- One of four catches that hold the removable front of a ceiling heater and draw it up against a foam seal.
- Datum: the flat cover that the catch stands on, on the stud's axis.
- Stud on the front: its mounting face is 44 mm from the cover. From there a 45° cone widens from 8.4 to 14 mm across, and a slimmer cone leads back to 8.4 mm at the tip.
- The stud may arrive up to 5 mm aside in one direction.
- Front panel: 57 mm from the cover.
- Fixing: one 3.5 mm pan-head screw on the axis, through the cover.
- Hold: 39 N of weight and foam over four catches, with a margin. It must release by a hand pull, many times over.
- Damp air. Quantity: 200,000 a year.

Two spring legs on one foot grip the stud from both sides, so their side forces cancel. The part is a single strip of stainless spring steel, 10 × 0.8 mm, formed on a multi-slide.

Each leg has a 45° ramp that lies on the stud's upper cone and keeps pulling the front home. The legs are bent 4.5° further in than they sit. The model shows them as they sit; a clip made to that shape would not pull at all, so the tool must bend each leg in by this much more. At about 42 mm height that is 3.3 mm of spring, or roughly 10 N a leg. Less friction, a clip draws with about 15 N against the 10 N it needs.

As the 14 mm land passes, each leg is bent about 5.7 mm from free. The stress is 1.5 × 190,000 × 0.8 × 5.7 / 44² ≈ 670 MPa, which spring-hard strip bears.

The tips flare at 45° and catch a stud 5 mm aside. Inside bends are 3.2 mm, four thicknesses, to avoid cracks. One 4 mm hole takes the screw.

The model, in FreeCAD:

```python
"""Fascia clip, drawn as it sits on the stud. Free, each leg is bent 4.5 degrees further in."""

import FreeCAD as App
import Part
from FreeCAD import Vector
from math import cos, hypot, radians, sin, tan

THIN = 2
STUD_Z = -16
STUD_NECK = 8.4
STUD_RAMP = 45
CATCH_T = 0.8
CATCH_W = 10
CATCH_BEND = 3.2
CATCH_HOLE = 4
CATCH_LEG, CATCH_NOSE, CATCH_FLARE, CATCH_FLARE_L = 8.4, 3.7, 45, 14.5  # of the strip's middle, as it sits: leg and nose from the axis, then the flare's angle and length
DECK_Z = 118
PANEL_Z = 180
COVER_TOP = DECK_Z + THIN


def polar(centre, r, angle):
    return centre[0] + r * cos(radians(angle)), centre[1] + r * sin(radians(angle))


def catch_leg():
    """The middle of the clip's strip, from its screw: foot, knee, nose and tip. The ramp between knee and nose lies on the stud's cone."""
    slope = tan(radians(STUD_RAMP))
    nose = PANEL_Z + STUD_Z - COVER_TOP + (STUD_NECK / 2 - CATCH_NOSE + CATCH_T / 2 / cos(radians(STUD_RAMP))) / slope
    return [(0, CATCH_T / 2), (CATCH_LEG, CATCH_T / 2), (CATCH_LEG, nose - (CATCH_LEG - CATCH_NOSE) / slope), (CATCH_NOSE, nose), polar((CATCH_NOSE, nose), CATCH_FLARE_L, 90 - CATCH_FLARE)]


def strip_side(path, d):
    """One side of the strip, d to the right of its middle, with sharp corners."""
    normals = []
    for (x0, z0), (x1, z1) in zip(path, path[1:]):
        length = hypot(x1 - x0, z1 - z0)
        normals.append(((z1 - z0) / length, (x0 - x1) / length))
    points = []
    for (x, z), a, b in zip(path, normals[:1] + normals, normals + normals[-1:]):
        k = d / (1 + a[0] * b[0] + a[1] * b[1])
        points.append((x + k * (a[0] + b[0]), z + k * (a[1] + b[1])))
    return points


def at_corners(shape, points):
    """Picks the edges across the strip that stand on the given corners."""
    return [e for e in shape.Edges if any(hypot(e.CenterOfMass.x - x, e.CenterOfMass.z - z) < 0.01 for x, z in points)]


leg = catch_leg()[1:]
path = [(-x, z) for x, z in leg[::-1]] + leg
outer = strip_side(path, CATCH_T / 2)
inner = strip_side(path, -CATCH_T / 2)

# the noses bend the other way from the knees and feet
hollow_corners = [outer[1], *inner[2:6], outer[6]]
round_corners = [inner[1], *outer[2:6], inner[6]]

outline = [Vector(x, -CATCH_W / 2, z) for x, z in outer + inner[::-1]]
clip = Part.Face(Part.makePolygon(outline + outline[:1])).extrude(Vector(0, CATCH_W, 0))
# the hollow side first, so that the strip stays whole under the larger radius
clip = clip.makeFillet(CATCH_BEND, at_corners(clip, hollow_corners))
clip = clip.makeFillet(CATCH_BEND + CATCH_T, at_corners(clip, round_corners))

screw_hole = Part.makeCylinder(CATCH_HOLE / 2, 4 * CATCH_T, Vector(0, 0, -2 * CATCH_T))
result = clip.cut(screw_hole)
Part.show(result)
```
